A glass code disc must turn exactly with a motor shaft, and the encoder must come off by its rear. The motor shaft ends in a 9 mm stub, 14 mm long, with an M4 thread in its end; at the stub's foot is a flat shoulder, the datum. A 2.5 mm pin stands 1.8 mm out of that shoulder, 6.5 mm from the axis. Around the part go two bearings of 15 × 24 × 5 mm, at 4 to 9 and 12 to 17 mm from the datum, which need to be held endwise. The disc has a 15 mm bore, is 1 mm thick and sits at 20.5 mm. Speed reaches 6,000 rpm at 93 °C; 2,000 a year.

I turn a hollow hub from 303 stainless, which cuts cleanly and does not rust under the bearings. The 9 mm bore and the 14.97 mm bearing seat are cut in one chucking, so the bearings run true to the stub.

The bore is 15 mm deep and clears the 14 mm stub, so the hub seats on the shoulder. Behind the bore a 3 mm web takes the head of one central M4 screw, sunk in an 8 mm pocket. Undoing that screw from the rear frees the hub.

A slot in the nose, 2.55 mm wide and 2.2 mm deep, drops over the pin and sets the angle.

A 17.5 mm shoulder stops the rear bearing at 17 mm, and a groove just before 4 mm takes a circlip for the front one. The bearings slip on with 0.03 mm of play, and the clip has 0.1 mm in its groove, so the inner rings are also bonded to the hub, with heat-cured epoxy under a light endwise preload. The disc is bonded to a 26 mm flange, broad enough to hold it square.

The part in build123d (millimetres):

```python
"""Encoder shaft. Hollow; the slot in its nose takes the motor shaft's index pin, and one central screw clamps it."""

from build123d import *

SLIP = 0.04
GLUE_PLAY = 0.03
CLEAR = {2.5: 2.9, 3: 3.4, 4: 4.5, 5: 5.5, 8: 9}
ENCODER_BEARING = (15, 24, 5)
ENCODER_CLIP = (14.3, 1, 2.2)
CLIP_PLAY = 0.1
STUB_X = 232
STUB_D = 9
STUB_SCREW = 4
INDEX_SLOT_W = 2.55
INDEX_SLOT_DEPTH = 2.2
ENCODER_X = 236
ENCODER_RIB_W = 3
ENCODER_BEARING_X = (ENCODER_X, ENCODER_X + ENCODER_BEARING[2] + ENCODER_RIB_W)
HUB_SHOULDER_X = ENCODER_BEARING_X[1] + ENCODER_BEARING[2]
HUB_SHOULDER_D, HUB_FLANGE_D, HUB_FLANGE_T, HUB_BORE_L, HUB_SEAT_X, HUB_POCKET_D, HUB_END_X = 17.5, 26, 2, 15, 250, 8, 254
DISC_X = 252.5


def half_section(*points):
    """A turned outline from (diameter, z), or (diameter, z, radius) at a rounded corner."""
    with BuildSketch(Plane.XZ) as sketch:
        Polygon(*[(p[0] / 2, p[1]) for p in points], align=None)
        for d, z, radius in (p for p in points if len(p) > 2):
            fillet(sketch.vertices().sort_by_distance((d / 2, z, 0))[0], radius)
    return sketch.sketch


BODY_EDGE = 0.3
HUB_D, HUB_L = ENCODER_BEARING[0] - GLUE_PLAY, HUB_END_X - STUB_X
HUB_FRONT = [(HUB_D - 2 * BODY_EDGE, 0), (HUB_D, BODY_EDGE), (HUB_D, HUB_SHOULDER_X - STUB_X), (HUB_SHOULDER_D, HUB_SHOULDER_X - STUB_X),
             (HUB_SHOULDER_D, DISC_X - HUB_FLANGE_T - STUB_X), (HUB_FLANGE_D, DISC_X - HUB_FLANGE_T - STUB_X), (HUB_FLANGE_D, DISC_X - STUB_X)]
HUB_REAR = [(HUB_D - SLIP - 2 * BODY_EDGE, HUB_L), (HUB_D - SLIP, HUB_L - BODY_EDGE), (HUB_D - SLIP, DISC_X - STUB_X)]
HUB_BORE = [(STUB_D + 2 * BODY_EDGE, 0), (STUB_D, BODY_EDGE), (STUB_D, HUB_BORE_L)]
HUB_GROOVE = (ENCODER_CLIP[0], ENCODER_X - STUB_X - ENCODER_CLIP[1] - CLIP_PLAY, ENCODER_X - STUB_X)

seat, hole = HUB_SEAT_X - STUB_X, CLEAR[STUB_SCREW]
d, start, end = HUB_GROOVE
with BuildPart() as hub:
    revolve(half_section(*HUB_FRONT, *HUB_REAR[::-1], (HUB_POCKET_D, HUB_L), (HUB_POCKET_D, seat), (hole, seat), (hole, HUB_BORE_L),
                         *HUB_BORE[::-1]), Axis.Z)
    revolve(half_section((d, start), (HUB_FLANGE_D, start), (HUB_FLANGE_D, end), (d, end)), Axis.Z, mode=Mode.SUBTRACT)
    Box(INDEX_SLOT_W, HUB_D, INDEX_SLOT_DEPTH, align=(Align.CENTER, Align.MIN, Align.MIN), mode=Mode.SUBTRACT)

result = hub.part
```
